A small cable gland seals the lead that runs from a heater's terminal box to its heating cable. This part is screwed into the gland and presses its rubber seal onto the lead.

Measure from the gland's outer end face, positive outwards.

- Gland thread: M16 x 1.5, from 0 to -9; its last 2 mm may not be cut to full depth
- Steel ring on the seal: 14.2 mm outside, 10 mm bore, outer face at -8 when tight
- Seal: 6.75 mm long, pressed to 6 mm
- Lead: 9 mm silicone cable, runs through this part and bends away beyond it; the part waits loose on the lead during assembly
- Pull on the lead is taken by a saddle elsewhere
- Gland body: 25 mm hexagon
- Room: a mounting plate 26 mm from the axis
- Turned with an open spanner
- Salt air; 1,000 a year

The seal has to be shortened by only 0.75 mm, so a short hollow screw will do. I turn it from 22 mm hexagon bar in brass C360. The bar gives the spanner flats, and the head stays smaller than the gland's 25 mm hexagon.

The shank is 11 mm long. When its tip presses the ring at -8, the head is still 3 mm off the gland, so the screw always tightens on the seal and never on its own head.

The first 2 mm of the shank is a plain nose, 14 mm in diameter. It reaches into the part of the gland's thread that may be shallow, where a threaded tip could jam before the seal was tight. The screw's own thread begins behind it, at -6, and ends in a relief under the head.

The 10 mm bore lets the 9 mm lead slide freely and leaves a 1.9 mm wall at the relief. Its outer mouth is widened to 12 mm, so the lead does not bend over a sharp edge.

CAD program (build123d, mm):

```python
"""Pressure screw. A plain nose keeps its thread short of the tap's run-out.

z points outwards from the underside of the head, which is 3 mm outside the gland's end face when the seal is tight.
"""

from build123d import *

RELIEF_W = 2.5
RELIEF_D = 1.1
EASE = 1
SCREW_AF = 22
SCREW_HEAD = 5
SCREW_THREAD = 16
SCREW_L = 11
SCREW_NOSE = 2
SMALL_BORE = 10


def hexagon(af, start, end):
    """Profile over the corners of a hexagon, chamfered at both ends."""
    corners, land = 1.2 * af, af - 0.5
    rise = (corners - land) / 4
    return [(land, start), (corners, start + rise), (corners, end - rise), (land, end)]


def thread(d, tip, shoulder):
    """Profile of an outside thread, from its chamfered tip to the relief at its shoulder."""
    relief = shoulder + (RELIEF_W if tip > shoulder else -RELIEF_W)
    lead = tip + (-EASE if tip > shoulder else EASE)
    return [(d - 2 * EASE, tip), (d, lead), (d, relief), (d - 2 * RELIEF_D, relief), (d - 2 * RELIEF_D, shoulder)]


def mouth(d, z, inward):
    """Profile of a bore's mouth, eased for the cable, from the bore to the end face."""
    return [(d, z + inward * EASE), (d + 2 * EASE, z)]


profile = [(SCREW_THREAD - 2 * EASE, -SCREW_L), *thread(SCREW_THREAD, SCREW_NOSE - SCREW_L, 0), *hexagon(SCREW_AF, 0, SCREW_HEAD),
                   *reversed(mouth(SMALL_BORE, SCREW_HEAD, -1)), (SMALL_BORE, -SCREW_L)]
af = SCREW_AF

with BuildPart() as piece:
    with BuildSketch(Plane.XZ):
        with BuildLine():
            Polyline(*[(d / 2, z) for d, z in profile], close=True)
        make_face()
    revolve(axis=Axis.Z)
    if af:
        with BuildSketch():
            RegularPolygon(af / 2, 6, major_radius=False)
        extrude(amount=100, both=True, mode=Mode.INTERSECT)

result = piece.part
```
